Coupling between a servo's output gear and the potentiometer that reads its angle. Play here becomes hunting at the output; side force wears the wiper. Sizes in mm, heights from the gear deck.

- Potentiometer shaft, from below: 3 mm brass with two flats 2.0 apart, from a shoulder at z 8.5 up to z 11.0.
- Gear, from above: a slot 3.06 wide and 9.6 long, its ends round about the gear's axis, at right angles to the shaft's flats. A free room, 4.2 wide and 9.6 long, crosses it, and a round eye of 5.8 opens the crossing. All reach from z 8.35 to z 11.6.
- The two axes may lie 0.2 apart in any direction.
- Torque: only the wiper's drag. Swing ±90°.
- It drops in by hand, without glue or screws.
- -10 to 50 °C, some grease.
- 30,000 a year.

Offset axes and no play point to a plate that slides one way on the shaft and the other way in the gear, sprung in both directions.

A long loop pinches the flats: its slot is 1.94 mm wide, 0.06 less than the shaft. The slot is 7.6 mm long, so the shaft can slide along it. On each side a fork with two round tips, 3.10 mm across, is squeezed by 0.04 mm in the gear's slot and slides the other way. The loop is 3.54 mm wide and has 0.33 mm a side in its room, more than the 0.2 mm asked for.

The fork tips have less, 0.275 mm, before they meet the slot's round ends. That is why their centres lie 3.9 mm out: at 4 mm they would meet the ends after 0.175 mm, 0.025 mm short of the 0.2, and then push the shaft sideways.

Acetal springs well and slides on brass and nylon. The loop's walls and the fork arms are 0.8 mm, thin enough to give under so small a squeeze, and the inner corners have 0.6 mm fillets.

The plate is one flat profile, 2.6 mm thick, so the mould is simple. It leaves 0.5 mm above it for the gate mark and free float.

CAD program (CadQuery, mm):

```python
"""Drive plate. A springy loop that pinches the flats of the potentiometer's shaft, with a springy fork on each side that slides in the output gear; drawn relaxed. Its underside is at z = 0, which is 8.5 above the gear deck"""

import cadquery as cq

PLATE_L = 9.2
PLATE_T = 2.6
PLATE_WALL = 0.8
PLATE_BLEND = 0.6
PLATE_PINCH = 0.06
FORK_GAP, FORK_ROOT, FORK_REACH, FORK_TIP_R = 1.1, 2.3, 3.9, 0.5  # at this reach the tips slide 0.275 before they meet the gear slot's round ends
POT_FLATS = 2

slot = POT_FLATS - PLATE_PINCH
plate = (
    cq.Workplane("XY")
    .slot2D(PLATE_L, slot + 2 * PLATE_WALL, 90)
    .extrude(PLATE_T)
    .union(cq.Workplane("XY").rect(2 * FORK_REACH, FORK_GAP + 2 * PLATE_WALL).extrude(PLATE_T))
    .edges("|Z")
    .edges(cq.selectors.BoxSelector((-FORK_ROOT, -FORK_ROOT, 0), (FORK_ROOT, FORK_ROOT, PLATE_T)))
    .fillet(PLATE_BLEND)
)
tips = (
    cq.Workplane("XY")
    .rarray(2 * FORK_REACH, FORK_GAP + 2 * FORK_TIP_R, 2, 2)
    .circle(FORK_TIP_R)
    .extrude(PLATE_T)
)
loop_slot = cq.Workplane("XY").slot2D(PLATE_L - 2 * PLATE_WALL, slot, 90).extrude(PLATE_T)
fork_slots = (
    cq.Workplane("XY")
    .rarray(2 * FORK_ROOT + PLATE_L, 1, 2, 1)
    .slot2D(PLATE_L, FORK_GAP)
    .extrude(PLATE_T)
)

result = plate.union(tips).cut(loop_slot).cut(fork_slots)
```
